A thin ball bearing sits between an oval cam and the flexible toothed sleeve of a strain wave gear. This note is for its outer race; quantity 5,000 a year.

The balls' plane is the datum. There are 23 balls of 7 mm on a 69.2 mm circle, with 0.06 mm of clearance on diameter in the free bearing. Their cage stays round and is 73.8 mm outside. The sleeve's bore is 79.2 mm, and its teeth reach from 9 mm behind the datum to 6 mm in front, where the sleeve ends. The race should back as much of them as it can.

The cam makes the race oval by 0.4 mm on radius, and the oval travels round it at up to 2,000 rpm. The bearing, already oval, is pushed into a sleeve that is still round. Everything runs in grease.

Two bends for each turn of the cam call for a thin ring of a steel that also stands rolling contact: 100Cr6, turned from tube, hardened and ground while round. The ring is 1.9 mm thick, so the oval strains it by 3 x 0.4 / 38.6² x 0.95 = 0.08%, well within what the hard steel springs back from.

Its width is 11.8 mm, which backs most of the tooth band and stops 0.1 mm inside the sleeve's mouth. The outside is 0.02 mm under the sleeve's bore, so it slides in.

On the long axis the oval race stands about 0.4 mm proud of the round bore. A 0.6 mm chamfer on both outer edges brings the leading edge inside it. The 75.4 mm bore still clears the cage by 0.4 mm on the short axis. The ball groove has a 3.65 mm radius, slightly more open than the ball.

CAD program (CadQuery, mm):

```python
"""Outer race."""

import cadquery as cq

PRESS = 0.04  # interference on diameter
PILOT = 0.02  # clearance on diameter between ground faces, off the shaft
module = 0.4
wave = module  # how far the cam lifts the flexspline on its long axis, over the balls; the tube cones, so its mouth lifts a fifth more
flex_bore = 79.2
ball_d = 7
ball_circle = 69.2
race_clearance = 0.02  # on diameter, left when the inner race is pressed on the cam, so that the warm bearing runs free
groove_r, ball_play = 3.65, (PRESS + race_clearance) / 4
outer_race_d, outer_race_bore, outer_race_width = flex_bore - PILOT, 75.4, 11.8
outer_race_lead = wave + 0.2  # leads the oval race into the round flexspline


def groove_centre(side):
    """The radius on which a race's groove is struck. side is 1 in the outer race and -1 in the inner."""
    return ball_circle / 2 + side * (ball_d / 2 + ball_play - groove_r)


d = outer_race_d
bore = outer_race_bore
width = outer_race_width
side = 1
lead = outer_race_lead

groove = (
    cq.Workplane("XZ")
    .moveTo(groove_centre(side), 0)
    .circle(groove_r)
    .revolve(360, (0, 0, 0), (0, 1, 0))
)

ring = (
    cq.Workplane("XY")
    .cylinder(width, d / 2)
    .edges("%CIRCLE")
    .chamfer(lead)
    .faces(">Z")
    .workplane()
    .hole(bore)
    .cut(groove)
)

result = ring
```
